All the optics of a 3 kg bench spectrophotometer stand on this part. It's also ballast: 0.75 to 0.85 kg here helps keep the case upright when its screen is shoved. Positions are x right, y rearward, in mm from the case's middle.
- Below: case bosses for 3.5 mm screws at (±32,−112), (−28,98).
- Above, with M3 threads: drop port (±8,−140); cuvette holder (−28,−76), (15,−76); spectrograph (−66,31), (4,11), (4,71); fibre posts (86.5,−108), (−56,−101).
- A 5 mm drain tube passes at (0,−76).
- Cables are tied down at (26,−10), (26,70), running along y, and (−72,−46), (34,−46), along x.
- M3 earth screw (44,−22), grounding drop port and cuvette holder.
Keep off the circuit boards behind y 107 and, behind y 7, right of x 39, and off 13 mm case columns at (±70,−149), (±105,−28). Users press up to 50 N on the drop port. Indoors. 1,000 a year.

Weight picks the material. The outline that reaches every fixing and clears the boards has about 334 cm²; in 3 mm mild steel that is 33.4 × 10³ mm² × 3 mm × 7.85 g/cm³ = 0.79 kg. Aluminium of the same thickness would give 0.27 kg.

It is laser-cut and stays flat, so every unit stands on the same surface and no bend has to be held to an angle. Zinc plating keeps off rust and still conducts to the earth screw.

The drop port overhangs the front bosses by 28 mm. Pressed with 50 N, it bends the plate with 1.4 N m, about 6 MPa averaged over the 150 mm section there.

M3 screws pass through 3.4 mm holes. The drain tube's hole is 6 mm, leaving 0.5 mm all round, more than the screws' 0.2 mm of play. Each cable tie loops round a 4 mm bridge between two slots of 7 × 3 mm. No opening is narrower than the plate is thick.

The model, in build123d:

```python
"""Chassis."""

from build123d import *

CHASSIS_Z, CHASSIS_T = 35, 3
CHASSIS = [(-22, -160), (22, -160), (93, -116), (93, -98), (62, -60), (62, -16), (35, 0), (35, 104), (-82, 104), (-82, -60), (-66, -112)]
CHASSIS_SCREWS = [(-32, -112), (32, -112), (-28, 98)]
FIBRE_POSTS = [(86.5, -108), (-56, -101)]
TIE_BRIDGES = {"front": (26, -10, 0), "rear": (26, 70, 0), "left": (-72, -46, -90), "right": (34, -46, -90)}  # x, y, turn
EARTH_STUD = (44, -22)
PORT_Y = -140
WELL_Y = -76
PORT_SCREWS = [(-8, 0), (8, 0)]
DRAIN_TUBE_D = 5
HOLDER_SCREWS = [(-28, 0), (15, 0)]
INLET_AT = (-60, -14, CHASSIS_Z)  # origin of the spectrograph, under the end of the fibre
BOX_SCREWS = [(-6, 45), (64, 25), (64, 85)]
OPTICS_SCREWS = [(x + dx, y + dy) for (dx, dy), holes in (((0, PORT_Y), PORT_SCREWS), ((0, WELL_Y), HOLDER_SCREWS), (INLET_AT[:2], BOX_SCREWS), ((0, 0), FIBRE_POSTS)) for x, y in holes]

with BuildPart() as chassis:
    with BuildSketch() as plate:
        Polygon(*CHASSIS, align=None)
        fillet(plate.vertices(), 6)
        with Locations(*OPTICS_SCREWS, EARTH_STUD):
            Circle(1.7, mode=Mode.SUBTRACT)
        with Locations(*CHASSIS_SCREWS):
            Circle(2, mode=Mode.SUBTRACT)
        with Locations((0, WELL_Y)):
            Circle(DRAIN_TUBE_D / 2 + 0.5, mode=Mode.SUBTRACT)
        with Locations(*[Location((x, y), turn) for x, y, turn in TIE_BRIDGES.values()]), GridLocations(7, 1, 2, 1):
            SlotOverall(7, 3, rotation=90, mode=Mode.SUBTRACT)
    extrude(amount=CHASSIS_T)

result = chassis.part
```
